Cables run beside an opening in a 5 mm housing wall, and a chain pinion turns just behind it. We need a cover that keeps them apart, 400 a year.

Dimensions are from the pinion shaft's axis, as (rearward, up):
- The opening is a circle of radius 51 about the axis and one of 39 about (21, 74), joined by straight flanks. Toward the front it is open as far as the hood.
- The hood's inner skin runs through (-45, 67), (-51, 1) and (-53, -64).
- A sleeve 25 in diameter turns on the axis.
- A fixed motor brake, 65 in diameter, stands at (21, 74) and pokes through the cover's plane. Above a height of 67 it fills the opening well enough.
- The wall has M4 threads at (-20, -57), (34, -49) and (57, 5).
- One 3 mm sensor lead must pass at (-22, 42), protected from chafing.

There is no load but the cables' own push.

Nothing here needs depth or stiffness, so a flat blank of 1.5 mm 5052 sheet does it, laser-cut with all its holes and without a bend.

The outline overlaps the wall by about 20 behind the opening and 13 below it. At the front it follows the hood and stops about 2 short, so that the hood slides on without catching. The top edge ends at 67, where the brake takes over.

The turning sleeve gets a 34 hole, 4.5 clear all round. The brake gets a cut-out of radius 36.5, which is 4 clear. Three 4.5 holes take the M4 screws. The sensor lead passes through an 8 mm hole sized for a rubber grommet, because a bare 1.5 mm edge would cut its jacket.

The part in CadQuery (millimetres):

```python
"""Pinion guard. X points rearward and Y up; the pinion shaft's axis is at CROSS, not at the origin. The face on the wall is z = 0."""

import math
import cadquery as cq


def polar(r, angle, about=(0, 0)):
    return (about[0] + r * math.cos(math.radians(angle)), about[1] + r * math.sin(math.radians(angle)))


CLEARANCE = {3: 3.4, 4: 4.5, 5: 5.5, 6: 6.6, 8: 8.5, 12: 12.5}
CROSS = (-184, 79)
MODULE = 2
MOTOR_TEETH = 31
CROSS_TEETH = 46
GEAR_LINE = 74
MOTOR = polar(MODULE * (MOTOR_TEETH + CROSS_TEETH) / 2, GEAR_LINE, CROSS)
GUARD_SHEET = 1.5
GUARD_SCREWS = [(-204, 22), (-150, 30), (-127, 84)]
SENSOR_GROMMET = (-206, 121)
BRAKE_R = 32.5
SMALL_GROMMET = (8, 5, GUARD_SHEET, 12, 1.8)


def outline(*corners):
    """Closed lines through corners (x, y, radius), each rounded to its radius."""
    points = [cq.Vector(x, y) for x, y, r in corners]
    path = cq.Workplane("XY")
    for k, (p, (x, y, r)) in enumerate(zip(points, corners)):
        a = (points[k - 1] - p).normalized()
        b = (points[(k + 1) % len(points)] - p).normalized()
        half = a.getAngle(b) / 2
        start = p + a * (r / math.tan(half))
        middle = p + (a + b).normalized() * (r / math.sin(half) - r)
        end = p + b * (r / math.tan(half))
        path = path.lineTo(start.x, start.y) if k else path.moveTo(start.x, start.y)
        path = path.threePointArc((middle.x, middle.y), (end.x, end.y))
    return path.close()


def guard_outline(motor_room):
    """Closes the wall's opening, up to the hood; its hole passes the turning sleeve."""
    return (
        outline((-227, 146, 2), (-233.5, 80, 100), (-235, 15, 6), (-148, 15, 14), (-120, 50, 14), (-104, 116, 30), (-104, 146, 3))
        .extrude(GUARD_SHEET)
        .cut(cq.Workplane("XY").pushPoints([MOTOR]).circle(motor_room).extrude(GUARD_SHEET))
        .cut(cq.Workplane("XY").pushPoints([CROSS]).circle(17).extrude(GUARD_SHEET))
    )


def make_pinion_guard():
    return (
        guard_outline(BRAKE_R + 4)
        .cut(cq.Workplane("XY").pushPoints(GUARD_SCREWS).circle(CLEARANCE[4] / 2).extrude(GUARD_SHEET))
        .cut(cq.Workplane("XY").pushPoints([SENSOR_GROMMET]).circle(SMALL_GROMMET[0] / 2).extrude(GUARD_SHEET))
    )


result = make_pinion_guard()
```
